The shoulder reducer of a welding robot lies in a 185 mm bore, and its ring of screws needs covering against spatter and dust. Heights count from the housing's face, angles from straight ahead and upward.

- Screw heads, 13 mm across on a 168 mm circle, end 2 mm below the face.
- The housing has twelve M4 threads on a 222 mm circle, the first at 0°.
- The moving arm's boss, 144 mm across, passes through the middle. Round it, the arm's hub turns 8 mm above the face, out to 196 mm across; beyond that the arm passes at 10 mm.
- Stop posts stand outside a 260 mm circle.
- At zero, a 4 mm gauge pin comes through the arm at radius 85 mm and 220°, and must find its place here.

No load but the pin. 400 a year.

What is wanted is a thin ring under a moving arm, centred well enough to locate a gauge pin. I make it 248 mm outside and 146 inside, which leaves 1 mm round the arm's boss, and 6 mm thick, which leaves 2 mm under the hub.

A rib on the back, 184.96 mm across, centres the ring in the 185 mm bore. It is only 1.5 mm deep, because the reducer's screw heads end 2 mm below the face. The M4 screws are countersunk: cap heads, 4 mm high, would reach 10 mm and touch the arm. The pin's hole is reamed 4 mm right through.

The blank is laser-cut from 6061 plate, then turned on both sides so that rib and faces run true, and drilled in a jig. Aluminium is stiff enough for a cover without load, and paint protects it. Rib and pin hole are masked first: the rib has only 0.02 mm of play a side, less than a coat of paint, and the pin needs its hole at full size.

The model, in CadQuery:

```python
"""Shoulder cap."""

import math
import cadquery as cq

CLEAR = 4.5  # M4
FIT = 0.04  # play of a pilot; it comes off the shaft
LEAD = 0.5  # lead-in chamfer
ZERO_PIN = 4  # each axis is zeroed with a gauge pin, which drops through one link into the next at the joint's zero


def polar(radius, angle):
    return radius * math.cos(math.radians(angle)), radius * math.sin(math.radians(angle))


flange = 183
output = 128
out_z = 6
cap = 248
cap_pcd, cap_screws = 222, 12
zero = (85, 130)
boss = output + 16
sink = 9
pilot_h = 1.5

plate = (
    cq.Workplane("XY")
    .circle(cap / 2)
    .circle((boss + 2) / 2)
    .extrude(out_z)
    .faces(">Z")
    .edges(cq.selectors.RadiusNthSelector(1))
    .chamfer(1)
    .faces(">Z")
    .edges(cq.selectors.RadiusNthSelector(0))
    .chamfer(LEAD)
)

pilot = (
    cq.Workplane("XY")
    .circle((flange + 2 - FIT) / 2)
    .circle((flange - 6) / 2)
    .extrude(-pilot_h)
    .faces("<Z")
    .edges(cq.selectors.RadiusNthSelector(1))
    .chamfer(LEAD)
)

result = (
    plate.union(pilot)
    .faces(">Z")
    .workplane(origin=(0, 0, out_z))
    .polarArray(cap_pcd / 2, 0, 360, cap_screws)
    .cskHole(CLEAR, sink, 90)
    .faces(">Z")
    .workplane(origin=(0, 0, out_z))
    .pushPoints([polar(zero[0], zero[1] + 90)])
    .hole(ZERO_PIN)
)
```
